Four upright rods hang a sheet gripper's cradle below its yoke. When the sheet is knocked, they bend. Heights are from the underside of the yoke plate.

- Top: the plate is 10 mm thick with a 12.5 mm hole. Below it is a socket, 16 mm in bore and 50 mm long, that holds the rod upright.
- Bottom: a rod end with an M16 x 1.5 female thread, 28 mm deep. Its eye is 532 mm down and its threaded end 468 mm down. The height must be adjustable.
- A bought clamp with 16 mm bores joins the rods in pairs, 360 to 374 mm down.
- Each rod carries about 1.2 kN in tension. A knock at 0.5 m/s adds 340 N sideways at the eye.
- The rods are in plain view beside the operator, in an oily shop.
- 240 a year.

Bending at the socket's mouth decides the material. There 340 N acts at 482 mm, and a 16 mm round has 402 mm³, which gives 408 MPa. Structural steel of 355 MPa would stay bent. Tempered 42CrMo4 yields at more than twice that stress, and its bright bar already has the right diameter.

The plain shank, not a thread, stands in the socket, because a thread root there would start a crack. Over its last 52 mm it is turned to 15.96 mm to slip in. Above that a 12 mm stud passes the plate, and its nut pulls the shoulder up against the plate.

The lower end has 38 mm of M16 x 1.5, enough for the rod end, a lock nut and some adjustment. So near the eye the knock's bending is small. The rod is 519 mm long and zinc plated.

CAD program (CadQuery, mm):

```python
"""Tie rod, upright: z = 0 is its lower end, and the yoke plate's underside is at z = 492.

YOKE_Z, TILT_DROP and TIE_ROD_TOP are measured from the yoke's rocking axis, 24 mm above that underside.
"""

import cadquery as cq

TILT_DROP = 556
UNDER = 0.04  # a slip fit, off the shaft's diameter
YOKE_Z = -24
TIE_ROD_D = 16
TIE_ROD_TOP = 3
SOCKET_L = 50
TIE_STUD = 12
TIE_ROD_L = TIE_ROD_TOP + TILT_DROP - 40

TIE_SHOULDER = TIE_ROD_L - TIE_ROD_TOP + YOKE_Z
TIE_ROD = [
    (0, 0),
    (TIE_ROD_D / 2 - 1.2, 0),
    (TIE_ROD_D / 2, 1.2),
    (TIE_ROD_D / 2, TIE_SHOULDER - SOCKET_L - 4),
    ((TIE_ROD_D - UNDER) / 2, TIE_SHOULDER - SOCKET_L - 2),
    ((TIE_ROD_D - UNDER) / 2, TIE_SHOULDER - 0.3),
    ((TIE_ROD_D - UNDER) / 2 - 0.3, TIE_SHOULDER),
    (TIE_STUD / 2, TIE_SHOULDER),
    (TIE_STUD / 2, TIE_ROD_L - 1.2),
    (TIE_STUD / 2 - 1.2, TIE_ROD_L),
    (0, TIE_ROD_L),
]

result = cq.Workplane("XZ").polyline(TIE_ROD).close().revolve(360, (0, 0, 0), (0, 1, 0))
```
